Inside a drone's sealed lidar housing four bought units hang from one carrier. Please design it.

Datum: the housing's centre line, under the coupling from which it hangs, y toward the rear. The carrier is clamped between lid and case by M3 screws at (±44, -58) and (±44, 62). The housing is 97.7 mm wide inside and runs from y = -103 to 94.

Units under the carrier, with M3 threads in their tops:
- Scanner, 498 g: (±30, -39) and (±30, 1)
- Camera, 190 g: (±17, -71)
- Inertial unit, 50 g: (±13, 28)
- Logger, 110 g: (±26, 65)

Cables rise past the carrier on both sides between y = 15 and 40, outside x = ±27. The camera's comes down again past the front corner, near (-36, -80). The units must keep their places relative to each other. Loads reach 3 g, and the rotors shake at 55 Hz, softened by dampers outside. 4,000 a year.

One flat plate puts all four units on a single plane, so I cut it by laser from 2 mm 5052-H32, with fourteen 3.4 mm holes and no bends. It is 96.8 mm wide, 0.4 mm clear of the housing on each side, and 152 mm long. Between y = 14 and 42 it narrows to 52 mm and lets the cables past.

A window of 44 x 46 mm over the scanner saves 11 g. The strips beside it add up to 53 mm, about as much as the waist, so neither is much weaker than the other. At 3 g the plate bends with 0.27 N m near y = 1, or 9 MPa between the screw holes.

Stiffness is the weak point. Over the 120 mm between its screws the bare plate gives 48 x 70,000 x 35 / 120³ = 68 N/mm, so the scanner alone would ring near 59 Hz, close to the rotors' 55. The scanner's body, bolted across the window, should raise that. It must be measured before release.

The part in FreeCAD (millimetres):

```python
"""Lidar chassis."""

import math
import FreeCAD as App
import Part
from FreeCAD import Vector

SIDES = (1, -1)


def pairs(*points):
    """Each point and its twin across the centre line."""
    return [(side * x, y) for x, y in points for side in SIDES]


def whole(*half):
    """A closed outline from its half on +x."""
    return [*half, *((-x, y) for x, y in reversed(half))]


CLEAR = 3.4
PLATE_T = 2
LENS_Y = -71
LIDAR_SCREWS = pairs((44, -58), (44, 62))
# Each unit: y, screws
SCANNER = (-19, pairs((30, -20), (30, 20)))
MAP_CAMERA = (LENS_Y, pairs((17, 0)))
INERTIAL = (28, pairs((13, 0)))
LOGGER = (65, pairs((26, 0)))


def outline(points, r):
    """A polygon with round corners."""
    points = [Vector(x, y, 0) for x, y in points]
    corners = []
    for before, at, after in zip([points[-1], *points], points, [*points[1:], points[0]]):
        back, on_to = (before - at).normalize(), (after - at).normalize()
        half = back.getAngle(on_to) / 2
        run = r / math.tan(half)
        middle = at + (back + on_to).normalize() * (r / math.sin(half) - r)
        corners.append((at + back * run, middle, at + on_to * run))
    edges = []
    for corner, following in zip(corners, [*corners[1:], corners[0]]):
        edges.append(Part.Arc(*corner).toShape())
        if (following[0] - corner[-1]).Length > 1e-6:
            edges.append(Part.LineSegment(corner[-1], following[0]).toShape())
    return Part.Face(Part.Wire(edges))


def corners_of(width, height, at=(0, 0)):
    return [(at[0] + u * width / 2, at[1] + v * height / 2) for u, v in ((-1, -1), (1, -1), (1, 1), (-1, 1))]


def oblong(width, height, r, at=(0, 0)):
    return outline(corners_of(width, height, at), r)


UNITS = (SCANNER, MAP_CAMERA, INERTIAL, LOGGER)
UNIT_SCREWS = [(x, unit_y + y) for unit_y, screws in UNITS for x, y in screws]

up = Vector(0, 0, PLATE_T)
chassis = outline(whole((24, -80), (48.4, -64), (48.4, 10), (26, 14), (26, 42), (48.4, 50), (48.4, 72)), r=3).extrude(up)
chassis = chassis.cut(oblong(44, 46, 8, (0, SCANNER[0])).extrude(up))
for x, y in UNIT_SCREWS + LIDAR_SCREWS:
    chassis = chassis.cut(Part.makeCylinder(CLEAR / 2, PLATE_T, Vector(x, y, 0)))

result = chassis
Part.show(result)
```
